We need the upright for a rolling conveyor stand in a bakery. Each stand has four, and three of them are this piece.

Heights are from the floor. A closing plate, 8 mm thick, sits under the upright from 125 to 133 mm and carries the castor. The castor's M20 stem screws through this plate and ends inside the upright, at 166 mm; a lock nut holds it from below. A 2 mm plate closes the top, and above it the conveyor's side rail begins at 790 mm. A cross tie, 60 mm wide and 40 mm high, meets the inner face at 215 mm. A joining plate 100 mm wide lies on the outer face at the top.

The upright carries up to 500 N. When a castor catches a door sill, it also takes 200 N sideways at the floor, from any direction. Water must not stay inside. We need 120 of this piece a year.

Box tube closed at both ends gives flat faces for the tie and the plates. It keeps water out only if both closing plates are welded all round and the castor stem's thread is sealed. The stem must therefore go in with thread sealant, and its lock nut be tightened against the plate. I choose 304 tube of 60 × 40 × 3 mm. The 60 mm side matches the tie's width.

The length follows from the two closing plates: 790 − 2 − 133 = 655 mm, sawn square.

The castor's jolt is the worst case. It bends the upright where it meets the rail: 200 N × 790 mm = 158 N·m. Across the weaker 40 mm depth the section modulus is about 6,900 mm³, so the stress is 23 MPa. Across the 60 mm width it is about 8,750 mm³, which gives 18 MPa. A diagonal jolt bends the tube both ways and puts at most √(23² + 18²) = 29 MPa on a corner. The 500 N adds about 1 MPa. 304 yields at about 210 MPa, so the tube is strong enough. There are no holes, so a saw cut is the only operation.

The part in FreeCAD (millimetres):

```python
"""Stand leg. z = 0 is its lower end, 133 mm above the floor."""

import FreeCAD as App
import Part
from FreeCAD import Vector

TUBE_R = 4
LEG_TUBE = (60, 40, 3)
FOOT_Z, CAP_T = 125, 8
TOP_CAP_T = 2  # posts and legs are welded shut at the top, and ground flush
POST_Z = FOOT_Z + CAP_T
RAIL_Z = 790


def rounded_bar(w, h, r, length):
    """A bar along z with rounded long edges, centred on the z axis."""
    bar = Part.makeBox(w, h, length, Vector(-w / 2, -h / 2, 0))
    return bar.makeFillet(r, [e for e in bar.Edges if e.BoundBox.ZLength > length / 2])


w, h, wall = LEG_TUBE
length = RAIL_Z - TOP_CAP_T - POST_Z

outside = rounded_bar(w, h, TUBE_R, length)
inside = rounded_bar(w - 2 * wall, h - 2 * wall, TUBE_R - wall, length)

result = outside.cut(inside)
Part.show(result)
```
